Both wheel motors of a 3.7 kg robot ride on one part that swings on the base tray. Please design it. Datum: floor under the robot's middle; x across, y to the back, mm.

- Two 25 mm gearmotors lie on the line y = 0, z = 35, with their faces at x = ±73.5 and shafts outward. Each has a 7 mm pilot, 2.5 long, and M3 holes at y = ±8.5.
- Swing axis: y = −68, z = 30. 5 mm pins run in bushes of 7 mm outside diameter, between tray lugs whose inner faces lie at x = ±72 and ±78.
- 12 mm springs press down with 12 N each at x = ±61, y = −21, on a seat at z = 20.5. A 6 mm tray boss stands inside each.
- 8 mm posts rise at x = ±45, y = −21.
- The tray's floor at z = 14 stops the drop, spring caps at z = 23.5 the rise.

Each tyre, at x = ±90, carries up to 12 N. A jammed wheel gives 0.8 N m. 3,000 a year.

Two motors must stay in line while the whole unit swings about 3.5° each way. One channel of 2 mm steel does this: a web under both motors, with its flanges run forward as arms to the swing axis.

- It is laser-cut and bent, so 3,000 a year need no press tool. Zinc plating follows.
- The motor holes are cut in the flat. The two 6.95 mm bush seats are drilled after bending, in one line, because bend errors would otherwise twist the axis.
- The arms are 15 mm deep and widen round each motor's face.
- The web's top is the springs' seat at z = 20.5. Its underside is 4.5 mm above the floor, which gives the wheels 4.4 mm of drop.
- Slots of 7 by 8.6 mm, long in y, let the spring bosses through as the web swings. Holes of 11 mm clear the posts by 1.5 mm.

The model, in CadQuery:

```python
"""Motor bracket. A shallow channel under both motors, whose flanges run forward as two arms."""

import math
import cadquery as cq

AXLE_Z = 35
M3_CLEAR = 3.4
BEND_R = 2
PLAIN_WALL = 1
BASE_BOARD_W = 100
BASE_BOARD_L = 84
BASE_BOARD_Y = -58
BASE_BOARD_EDGE = 5
MOTOR_X, MOTOR_D, MOTOR_HOLES = 73.5, 25, 17  # face of the 25 mm gearmotor
MOTOR_PILOT_D = 7
BRACKET_T, BRACKET_Z, BRACKET_FRONT, BRACKET_BACK, BRACKET_CLEAR = 2, 18.5, -31, 2, 11
ARM_Z = BRACKET_Z + BRACKET_T + BEND_R  # where the arms leave their bends
SWING_Y, SWING_Z = -68, 30
SWING_D = 5
SPRING_X = 61
SPRING_Y = -21
SPRING_SLOT = (8.6, 7)


def four(x, y):
    return [(a * x, b * y) for a in (-1, 1) for b in (-1, 1)]


BASE_BOARD_HOLES = four(BASE_BOARD_W / 2 - BASE_BOARD_EDGE, BASE_BOARD_L / 2 - BASE_BOARD_EDGE)
STANDOFFS = [(x, y + BASE_BOARD_Y) for x, y in BASE_BOARD_HOLES]
SPRINGS = [(side * SPRING_X, SPRING_Y) for side in (1, -1)]

SWING_SEAT_D = SWING_D + 2 * PLAIN_WALL - 0.05


def motor_arm():
    """One arm of the motor bracket, from its bend up, with the holes for the motor."""
    top = 2 * SWING_Z - ARM_Z
    r = MOTOR_D / 2 - 0.2
    corner_y = -math.sqrt(r**2 - (top - AXLE_Z) ** 2)
    return (
        cq.Workplane("YZ", origin=(MOTOR_X, 0, 0))
        .moveTo(SWING_Y, ARM_Z)
        .lineTo(BRACKET_BACK, ARM_Z)
        .lineTo(BRACKET_BACK, AXLE_Z - math.sqrt(r**2 - BRACKET_BACK**2))
        .threePointArc((r, AXLE_Z), (corner_y, top))
        .lineTo(SWING_Y, top)
        .threePointArc((SWING_Y - (SWING_Z - ARM_Z), SWING_Z), (SWING_Y, ARM_Z))
        .close()
        .pushPoints([(0, AXLE_Z)])
        .circle(MOTOR_PILOT_D / 2 + 0.1)
        .pushPoints([(-MOTOR_HOLES / 2, AXLE_Z), (MOTOR_HOLES / 2, AXLE_Z)])
        .circle(M3_CLEAR / 2)
        .pushPoints([(SWING_Y, SWING_Z)])
        .circle(SWING_SEAT_D / 2)
        .extrude(BRACKET_T)
        .edges("|X")
        .edges(cq.selectors.NearestToPointSelector((MOTOR_X + BRACKET_T / 2, corner_y, top)))
        .fillet(5)
    )


def web(half, height):
    """The motor bracket's web, this far to each side, with room for two standoffs and the springs' bosses."""
    return (
        cq.Workplane("XY", origin=(0, 0, BRACKET_Z))
        .pushPoints([(0, (BRACKET_FRONT + BRACKET_BACK) / 2)])
        .rect(2 * half, BRACKET_BACK - BRACKET_FRONT)
        .pushPoints(STANDOFFS[1::2])
        .circle(BRACKET_CLEAR / 2)
        .pushPoints(SPRINGS)
        .slot2D(*SPRING_SLOT, 90)
        .extrude(height)
    )


def bent_block(half, z, r):
    """A block with its two lower long edges rounded, from z to above the bends."""
    return (
        cq.Workplane("XY", origin=(0, BRACKET_FRONT, z))
        .box(2 * half, BRACKET_BACK - BRACKET_FRONT, ARM_Z + 5 - z, centered=(True, False, False))
        .faces("<Z")
        .edges("|Y")
        .fillet(r)
    )


outer, radius = MOTOR_X + BRACKET_T, BEND_R + BRACKET_T
channel = (
    bent_block(outer, BRACKET_Z, radius)
    .cut(bent_block(MOTOR_X, BRACKET_Z + BRACKET_T, BEND_R))
    .intersect(web(outer, radius))
)
arm = motor_arm()
bracket = channel.union(arm).union(arm.mirror("YZ"))

result = bracket
```
